A ring holds down the edge of the stamper in an optical disc mould, and its bore moulds the disc's rim. Sizes are in mm from the axis; z 0 is the rim of the mirror that carries it.
- Disc: 80 ± 0.2 across after 0.6% shrinkage; 1.2 of cavity above the stamper.
- Mirror: a boss 4 high, 119.41 across at z 0 and 118 at z 4, to centre on. M5 threads at radius 67, on the axes.
- Stamper on the boss: 117 across, 0.3 thick. It must not be pinched.
- Surrounding bore: 150.
- Opposite mirror: its nose is 80.46 across at z 5.5 and widens by 10° a side to a face at z 10. It enters at every closing and mustn't rub.
- Melt: 350 °C, 40 N/mm²; it doesn't pass a 0.02 slit, gas does.
- Taken off by hand with the mould at 120 °C, to change stampers.
- 40 a year.

The bore is 80.5 mm, which shrinks by 0.6% to a disc of 80.0. The underside is recessed 4.32 mm, against 4.3 for boss and stamper. The 0.02 mm left over is too narrow for melt, and the stamper can grow with heat without being pinched.

The recess has a cone that matches the boss, so the ring centres itself as its four M5 screws are tightened. Above the 1.18 mm cavity wall the mouth opens by 10° a side. It stays 0.02 mm from the entering nose and doesn't rub.

Melt tries to burst the ring with 40 × 80.5 × 1.2 = 3.9 kN. Across the section through two screw holes that averages about 12 N/mm².

The ring is 9.5 mm thick, 0.5 short of the opposite face. Two M5 threads take handles for lifting it off hot. They go right through, so a screw can also jack the ring off its cone.

It is turned from H13, hardened and ground, because the rim meets hot melt and the cone is reseated often.

The model, in CadQuery:

```python
"""Outer holder."""

from math import cos, radians, sin, tan
import cadquery as cq


def polar(radius, angle):
    return radius * cos(radians(angle)), radius * sin(radians(angle))


THREADS = {"M5": (5, 0.8, 4.2)}
TAPER_SLOPE = 2 * tan(radians(10))
CAVITY_D = 80.5
VENT = 0.02  # gas passes a slit of this width, melt doesn't
MIRROR_D = 150
MIRROR_T = 16
MIRROR_RIM = 12
BOSS_D = 118
STAMPER_T = 0.3
EDGE = 0.4
ROOT = 0.5
HOLDER_SCREWS = [polar(67, a) for a in range(0, 360, 90)]
HANDLE_THREADS = [polar(67, a) for a in (20, 200)]
SMALL_CBORE = (9.5, 5.5)
SEAT_D = BOSS_D + (MIRROR_T - MIRROR_RIM) * TAPER_SLOPE
OUTER_HOLDER_T, MOUTH, RECESS = 9.5, 4, MIRROR_T - MIRROR_RIM + STAMPER_T + VENT

section = [
    ((MIRROR_D - 1) / 2, 0),
    ((MIRROR_D - 1) / 2, OUTER_HOLDER_T),
    ((CAVITY_D + MOUTH * TAPER_SLOPE) / 2, OUTER_HOLDER_T),
    (CAVITY_D / 2, OUTER_HOLDER_T - MOUTH),
    (CAVITY_D / 2, RECESS),
    ((SEAT_D - RECESS * TAPER_SLOPE) / 2, RECESS),
    ((SEAT_D - ROOT * TAPER_SLOPE) / 2, ROOT),
    ((SEAT_D + 1) / 2, 0),
]

part = (
    cq.Workplane("XZ")
    .polyline(section)
    .close()
    .revolve(360, (0, 0), (0, 1))
    .edges(cq.selectors.RadiusNthSelector(-1))
    .chamfer(EDGE)
)

# screws
part = (
    part.faces(">Z")
    .workplane(origin=(0, 0, OUTER_HOLDER_T))
    .pushPoints(HOLDER_SCREWS)
    .cboreHole(5.5, *SMALL_CBORE)
)

# handle threads
part = (
    part.faces(">Z")
    .workplane(origin=(0, 0, OUTER_HOLDER_T))
    .pushPoints(HANDLE_THREADS)
    .hole(THREADS["M5"][0])
)

result = part
```
